A latch hook needs a mount on the front of a box lid. It must turn freely all the way round, parallel to the wood, without touching the screws.

All sizes are from the hook's axis, at the wood's surface:
- hook: 1.8 mm thick, its underside 3.8 mm out from the wood;
- rivet: semi-tubular steel, 2.5 mm thick, made to grip 3.2 to 3.5 mm in all. Its rolled end is 3.8 mm across and 0.6 mm high, and the punch that rolls it needs some room around it;
- wood: flat, with no recess for the rivet, from 7.5 mm below the axis to 9.5 mm above;
- screws: two, 9.5 mm to either side, 2 mm thick, with countersunk heads of 4 mm.

The hook pulls on the rivet with up to 50 N, toward the box body. The look is old brass, the place indoors, the number 50,000 a year.

Hook and mount together are 5.6 mm deep, but the rivet grips 3.5 at most. So the plate is hollow behind the axis. A pocket 2.25 mm deep leaves 1.55 mm of metal, and with the hook that makes 3.35 mm, the middle of the rivet's range. The rolled end sits in the pocket, clear of the wood, and 5.8 mm of width at the mouth lets the punch in.

Die-cast zinc suits this: pocket, rivet hole and screw holes are all cored, with draft. The plate is 26 x 8 mm and only 2.6 mm thick at the screws. It rises to a 3.8 mm seat in the middle, so the hook passes 1.3 mm above the screw heads.

The rivet hole is 2.6 mm, a loose fit: the rivet has 0.1 mm of play at the seat and, through the draft, 0.2 mm at the pocket. At 50 N the rivet bears on it with 50 / (2.5 x 1.55) = 13 MPa, which is low for zinc.

The model, in FreeCAD:

```python
"""Pivot plate."""

from math import radians, tan
import FreeCAD as App
import Part
from FreeCAD import Vector

SCREW_HOLE = 2.3
PLATE_L, PLATE_W, PLATE_T, PLATE_ROUND = 26, 8, 2.6, 0.6
PLATE_PITCH, PLATE_SINK = 19, 4.2
SINK_FOOT = PLATE_T - (PLATE_SINK - SCREW_HOLE) / 2
DRAFT, CORE_DRAFT = 2, 3
SLOPE = tan(radians(DRAFT))
ROOT_R = 0.4  # in inside corners
HUMP_H, HUMP_R, HUMP_FOOT_R = 3.8, 4.5, 6.5
RIVET_HOLE = 2.6
RIVET_GRIP = 3.35  # the middle of the 3.2 to 3.5 that this rivet grips
POCKET_D = 5.8  # room for the rolled end and the nose of its punch
HOOK_T = 1.8
PLATE_HOLES = [(side * PLATE_PITCH / 2, 0) for side in (-1, 1)]
Z = Vector(0, 0, 1)


def hole_pin(diameter, height):
    """The die's pin for a cored hole, narrowest at its top."""
    return Part.makeCone(diameter / 2 + height * SLOPE, diameter / 2, height)


def drafted_slot(length, width, height):
    """A round-ended block that narrows upwards."""
    x = (length - width) / 2
    foot = width / 2
    tip = foot - height * SLOPE
    half_cone = Part.makeCone(foot, tip, height, Vector(), Z, 180)
    right = half_cone.rotated(Vector(), Z, -90).translated(Vector(x, 0, 0))
    left = half_cone.rotated(Vector(), Z, 90).translated(Vector(-x, 0, 0))
    profile = Part.makePolygon([
        Vector(-x, -foot, 0),
        Vector(-x, foot, 0),
        Vector(-x, tip, height),
        Vector(-x, -tip, height),
        Vector(-x, -foot, 0),
    ])
    middle = Part.Face(profile).extrude(Vector(2 * x, 0, 0))
    return middle.multiFuse([left, right]).removeSplitter()


def latch_plate(top, top_r):
    """A round-ended plate with two screw holes, which rises to a round seat in its middle."""
    hump = Part.makeCone(HUMP_FOOT_R, top_r, top - PLATE_T, Vector(0, 0, PLATE_T))
    # the seam of the hump faces the long side, where the outline trims it off
    hump = hump.rotated(Vector(), Z, 90)
    body = Part.makeCylinder(PLATE_L, PLATE_T).fuse(hump)
    hump_edges = [
        e for e in body.Edges
        if isinstance(e.Curve, Part.Circle) and e.Curve.Radius < PLATE_L / 2
    ]
    body = body.makeFillet(2 * PLATE_ROUND, hump_edges)

    plate = body.common(drafted_slot(PLATE_L, PLATE_W, top + 1))
    end = Part.Vertex(PLATE_L / 2, 0, PLATE_T)
    rim = min(plate.Edges, key=lambda e: e.distToShape(end)[0])
    plate = plate.makeFillet(PLATE_ROUND, [rim])  # runs all round

    sink = Part.makeCone(SCREW_HOLE / 2, PLATE_SINK / 2, PLATE_T - SINK_FOOT, Vector(0, 0, SINK_FOOT))
    for x, y in PLATE_HOLES:
        plate = plate.cut(sink.translated(Vector(x, y, 0)))
        plate = plate.cut(hole_pin(SCREW_HOLE, SINK_FOOT).translated(Vector(x, y, 0)))
    return plate


pocket_depth = HUMP_H + HOOK_T - RIVET_GRIP
pocket = Part.makeCone(POCKET_D / 2, POCKET_D / 2 - pocket_depth * tan(radians(CORE_DRAFT)), pocket_depth)
root = [e for e in pocket.Edges if e.BoundBox.ZMin > pocket_depth / 2]
pocket = pocket.makeFillet(ROOT_R, root)

result = latch_plate(HUMP_H, HUMP_R).cut(pocket).cut(hole_pin(RIVET_HOLE, HUMP_H))
Part.show(result)
```
